The aluminium lid of a clamp presses on a disposable plastic cassette. At two places a liquid line must pass through the lid and seal on the cassette. This part makes that passage.

Datum: the lid's underside, z up.

- Lid: 8 mm thick here, bored as this part needs.
- Cassette: with the lid shut, its flat top is at z -0.4, with a 1 mm port hole on this part's axis.
- Line: 1.6 mm tube with a 6-40 flat-bottom nut, 6 deep, from above.
- Pressure: 1.4 bar at most.
- The seal must stay in place each time the lid opens.
- Blood, bleach and alcohol must not touch the aluminium.
- The liquid held inside should be as little as possible.

Each instrument has two, so 200 a year.

Blood and bleach call for 316 stainless, turned from bar and passivated. The body is 7.02 across and is pressed into the lid.

A 9.5 mm flange at the bottom, let 2 mm into the lid, takes the seal's thrust of about 23 N. The press fit has to keep the part from dropping out, and from turning when the line's nut is tightened. In a 7 mm bore its 0.02 mm of interference grips with about 75 MPa over 5.4 mm of length, which holds some 3 N m at a friction of 0.1; a nut this small takes a few tenths.

The seal is a 1.78 × 1.78 O-ring, 5.34 outside. Its seat is a dovetail, 5 at the mouth, 6.4 at the floor and 1.2 deep, so the ring cannot fall out when the lid opens. The flange stands 0.2 below the lid, so from the seat's floor to the cassette it is 1.4 mm, and the ring is squeezed 21%.

The line's port is 6 deep from the top. Only 1 mm of metal is left between its floor and the seat, so the 0.8 mm passage holds about half a microlitre. The hole of the squeezed ring, 1.4 mm high, holds about 3 microlitres more.

The model, in CadQuery:

```python
"""Lid port. It keeps blood off the aluminium, stops the line's end and holds the seal. The lid's underside is at z = 15 here."""

import cadquery as cq

UNF_6 = (3.5, 0.635)  # 6-40 flat-bottom fluid port
SMALL_PORT_DEPTH = 6
LEAD_IN = 0.3
LID_UNDER = 15
LID_FLOOR = 23
LID_PORT_D, LID_PORT_FLANGE, LID_PORT_NOSE = 7, (9.5, 2), LID_UNDER - 0.2  # flange: diameter, and depth in the lid
SEAL_SEAT = (5, 6.4, 1.2)
TIGHT = 0.02
PASSAGE_D = 0.8


def core(thread):
    """The tap drill."""
    return round(thread[0] - thread[1], 1 if thread[0] > 3 else 2)


def turned(profile):
    """A solid of revolution about z from (radius, z) corners."""
    return cq.Workplane("XZ").polyline(profile).close().revolve(360, (0, 0), (0, 1))


def port_thread(thread, depth):
    return round(depth - 1.5 * thread[1] - 0.15, 1)


def port(body, thread, depth):
    """Its flat floor stops the tube's end, and the nut presses a flangeless ferrule on it."""
    return body.faces(">Z").workplane().cboreHole(core(thread), thread[0], port_thread(thread, depth), depth)


def lid_port_profile():
    r, (d, depth) = (LID_PORT_D + TIGHT) / 2, LID_PORT_FLANGE
    return [(r - LEAD_IN, LID_FLOOR), (r, LID_FLOOR - LEAD_IN), (r, LID_UNDER + depth), (d / 2, LID_UNDER + depth), (d / 2, LID_PORT_NOSE)]


def seal_seat_profile():
    mouth, floor, depth = SEAL_SEAT
    return [(mouth / 2, LID_PORT_NOSE), (floor / 2, LID_PORT_NOSE + depth), (0, LID_PORT_NOSE + depth)]


result = turned([(0, LID_FLOOR), *lid_port_profile(), *seal_seat_profile()])
result = port(result, UNF_6, SMALL_PORT_DEPTH)
result = result.faces(">Z").workplane().hole(PASSAGE_D)
```
